Design the cap over a servo motor's encoder. Datum: the motor's rear face on the shaft axis, z pointing away from the motor, y up.

- The motor has a centring ring, 63.96 mm across and 5 high, with an O-ring about z = 2.3. Four M3 screws go into the motor's rear face at (±35.8, ±21.5).
- Inside, the encoder is 35 mm across and ends at z = 22.5. Its wires loop round it out to 30 mm radius, up to z = 20.5.
- On top, a cable cap 24 x 24 mm needs a flat seat at y = 37.5, centred on x = 0, z = 13.3. Its two M2.5 screws, 7.5 either side along z, reach 4 mm in and have seals under their heads.
- The wires enter that seat at x = 3, z = 13.3 through a rubber bush. Their plug, 8.8 x 2.9 mm in section, must pass the bare hole.
- IP65. Stay within 80 mm square and 40 mm length.
- Yearly need: 60,000.

A closed cup with a thick pad on one side is a die casting; A380 also takes the threads directly. Only the mouth is turned and the pad milled.

The mouth is bored to 64 mm for 5.3 mm, with a 0.5 mm lead-in so the O-ring is not cut. Beyond it the walls stay as cast, about 2.8 mm thick with 2 degrees of draft, and still clear the wire loop. The end wall is 2.5 mm and stands 1.3 mm off the encoder, for 26.3 mm in all.

Two ears, 3 mm thick, take the M3 screws outside the seal. The pad is about 6 mm thick above the hollow, enough for 4 mm of thread. Its screw holes break through, which the sealed heads allow.

The wire hole is 9.4 mm, because the plug measures 9.27 mm across its diagonal.

The model, in build123d:

```python
"""Encoder cover.

z = 0 is the motor's front flange face, so the rear face, the brief's datum, is at z = 112; x and y are the brief's.
"""

from build123d import *

FRAME = 80
COVER_Z, END_Z = 112, 138.3
LEAD_IN = 0.5
CAST_STOCK = 0.5
CLEAR = {2.5: 2.9, 3: 3.4, 4: 4.5}
FLAT_W = 51
FLAT_R = 2.5
EAR_A, EAR_B = 21.5, 35.8
TIE_AT = [(i * EAR_A, j * EAR_B) for j in (1, -1) for i in (1, -1)]
COVER_SCREW_AT = [(y, x) for x, y in TIE_AT]
CAST_R = 0.6
COVER_D, COVER_BORE, COVER_WALL, COVER_R, COVER_FLANGE_T, COVER_DRAFT = 69, 64, 2.5, 4, 3, 2
COVER_SPIGOT_L = 5
ENCODER_OUTLET_Z = 125.3
PAD_Y = 37.5
PAD_W = 25
OUTLET_SCREW_X = 7.5
WIRE_HOLE_D = 9.4
WIRE_HOLE_X = 3


def outline(points, plane=Plane.XY, radius=0):
    """A closed polygon, with its corners rounded if a radius is given."""
    area = sum(a[0] * b[1] - b[0] * a[1] for a, b in zip(points, [*points[1:], points[0]]))
    with BuildSketch(plane) as sketch:
        Polygon(*(points if area > 0 else points[::-1]), align=None)
        if radius:
            fillet(sketch.vertices(), radius)
    return sketch.sketch


def section(points, radius=0):
    """Half a turned section, from points (r, z)."""
    return outline(points, Plane.XZ, radius)


SWING = 55  # radius that clears the corners of the flange


def encoder_cover_casting():
    mouth = COVER_Z - CAST_STOCK
    with BuildPart() as part:
        with BuildSketch(Plane.XY.offset(mouth)):
            Circle(COVER_D / 2)
        extrude(amount=END_Z - mouth, taper=COVER_DRAFT)
        fillet(part.edges().sort_by(Axis.Z)[-1], COVER_R)
        with BuildSketch(Plane.XY.offset(mouth)):
            RectangleRounded(FRAME - 0.5, FLAT_W - 0.5, FLAT_R)
        extrude(amount=COVER_FLANGE_T + CAST_STOCK, taper=COVER_DRAFT)
        with BuildSketch(Plane.XY.offset(mouth)):
            RectangleRounded(PAD_W + 2, PAD_Y + 1.2, 1.5, align=(Align.CENTER, Align.MIN))
        extrude(amount=END_Z - mouth, taper=COVER_DRAFT)
        flange = COVER_Z + COVER_FLANGE_T
        fillet([e for e in part.edges().filter_by_position(Axis.Z, flange - 0.01, flange + 0.01) if e.geom_type == GeomType.CIRCLE and e.radius > COVER_D / 3], CAST_R)
        with BuildPart(mode=Mode.SUBTRACT) as room:
            with BuildSketch(Plane.XY.offset(mouth)):
                Circle(COVER_BORE / 2 - 0.3)
            extrude(amount=END_Z - COVER_WALL - mouth, taper=COVER_DRAFT)
            fillet(room.edges().sort_by(Axis.Z)[-1], COVER_R - COVER_WALL)
    return part.part


COVER_BORE_Z = COVER_Z + COVER_SPIGOT_L + 0.3
COVER_TAPS = [(0, ENCODER_OUTLET_Z + side * OUTLET_SCREW_X) for side in (-1, 1)]

bore, c = COVER_BORE / 2, LEAD_IN
pad = Plane((0, PAD_Y, 0), x_dir=(1, 0, 0), z_dir=(0, 1, 0))
with BuildPart() as part:
    add(encoder_cover_casting())
    revolve(section([(0, COVER_Z - 1), (SWING, COVER_Z - 1), (SWING, COVER_Z), (bore + c, COVER_Z), (bore, COVER_Z + c), (bore, COVER_BORE_Z), (0, COVER_BORE_Z)]), Axis.Z, mode=Mode.SUBTRACT)
    split(bisect_by=pad, keep=Keep.BOTTOM)
    with Locations(*COVER_SCREW_AT):
        Hole(CLEAR[3] / 2, END_Z)
    with BuildSketch(pad):
        with Locations((WIRE_HOLE_X, -ENCODER_OUTLET_Z)):
            Circle(WIRE_HOLE_D / 2)
        with Locations(*[(x, -z) for x, z in COVER_TAPS]):
            Circle(2.5 / 2)
    extrude(amount=-FRAME / 8, mode=Mode.SUBTRACT)

result = part.part
```
